At the far end of a gantry's cross axis, an HTD 5M toothed belt turns back round a wheel: 25 mm wide, 3.8 mm thick over its inward teeth, it runs at up to 1 m/s and loads the wheel with up to 1.8 kN. From the wheel's middle plane, the cheeks of the fork that holds it stand at ±16 mm, and two 6001 bearings (28 mm outside, 8 mm wide) on a fixed pin lie at -13.5 to -5.5 and at 7 to 15 mm; the fork's back is 23 mm from the axis. The maker needs 200 a year, for workshops full of lint.

The belt must stay on the wheel and pass the fork's back. A 37 mm tread with 24 HTD 5M grooves takes in the belt's teeth and puts its outside at 18.5 + 1.7 = 20.2 mm from the axis, which leaves 2.8 mm. The tread is 27 mm wide between 43 mm rims.

A smooth tread won't do. Under a belt's teeth a smooth wheel should be at least as big as a 40-tooth pulley, 40 x 5 / π = 64 mm, which the fork has no room for. On a smooth 37 mm the belt would ride on the tips of its teeth, wear them and pulse at each one.

A hob can't run out between fixed rims, so the rims are separate rings, 1.5 mm thick. They are glued on with retaining compound once the grooves are cut and the wheel is anodised. Their 32 mm seats lie below the grooves' roots at 37 - 2 x 2.1 = 32.8 mm, so the hob passes over them. The program draws wheel and rings as one, with the seats' lead-ins showing at the joints.

The load goes round the outer rings as the wheel turns, so they need a tight seat: 27.98 mm for the 28 mm rings. A lip with a 23 mm bore stops the first bearing, and the second ends flush with the rim. About 2.4 mm of metal remains under the grooves, and 2 mm under the rings.

6061 is light to reverse and easy to turn. Tread and seat are turned in one chucking, and the grooves are then hobbed with the wheel on a mandrel in that seat, so the wheel runs true and doesn't pull at the belt once a turn. Anodising hardens the tread against the teeth and lint. The bearings' seat is masked for it, since the layer would narrow the bore and overtighten the fit.

CAD program (CadQuery, mm):

```python
"""Y idler."""

import cadquery as cq

Y_PULLEY_D = 37
Y_TEETH = 24
GROOVE = (3.2, 2.1)  # HTD 5M: width and depth; the hob gives the exact profile
PULLEY_L = 30
PULLEY_RIM = 3
PULLEY_CHEEK = 1.5
RIM_SEAT = 32  # the rims are rings, glued on after the grooves are cut
BEARING_D = 28
BEARING_LIP = 23
N7 = -0.02
BEARING_SEAT = BEARING_D + N7
LEAD_IN = 0.5


def turned(profile):
    """Revolves a profile of (diameter, z) about Z."""
    points = [(d / 2, z) for d, z in profile]
    return cq.Workplane("XZ").polyline(points).close().revolve(360, (0, 0, 0), (0, 1, 0))


def idler_profile(d):
    """Wheel and rims as one; the lead-ins of the rims' seats show at the joints."""
    end, cheek, rim = PULLEY_L / 2, PULLEY_L / 2 - PULLEY_CHEEK, d + 2 * PULLEY_RIM
    mouth = RIM_SEAT - 2 * LEAD_IN
    return [(BEARING_LIP, -end), (mouth, -end), (RIM_SEAT, LEAD_IN - end), (RIM_SEAT, -end), (rim, -end), (rim, -cheek), (d, -cheek),
            (d, cheek), (rim, cheek), (rim, end), (RIM_SEAT, end), (RIM_SEAT, end - LEAD_IN), (mouth, end),
            (BEARING_SEAT + 2 * LEAD_IN, end), (BEARING_SEAT, end - LEAD_IN), (BEARING_SEAT, -cheek), (BEARING_LIP, -cheek)]


def belt_grooves(body, d, teeth):
    """Cuts the belt's grooves into the tread, from rim to rim."""
    cheek = PULLEY_L / 2 - PULLEY_CHEEK
    grooves = (
        cq.Workplane("XY", origin=(0, 0, -cheek))
        .polarArray(d / 2, 0, 360, teeth)
        .slot2D(2 * GROOVE[1], GROOVE[0])
        .extrude(2 * cheek)
    )
    return body.cut(grooves)


result = belt_grooves(turned(idler_profile(Y_PULLEY_D)), Y_PULLEY_D, Y_TEETH)
```
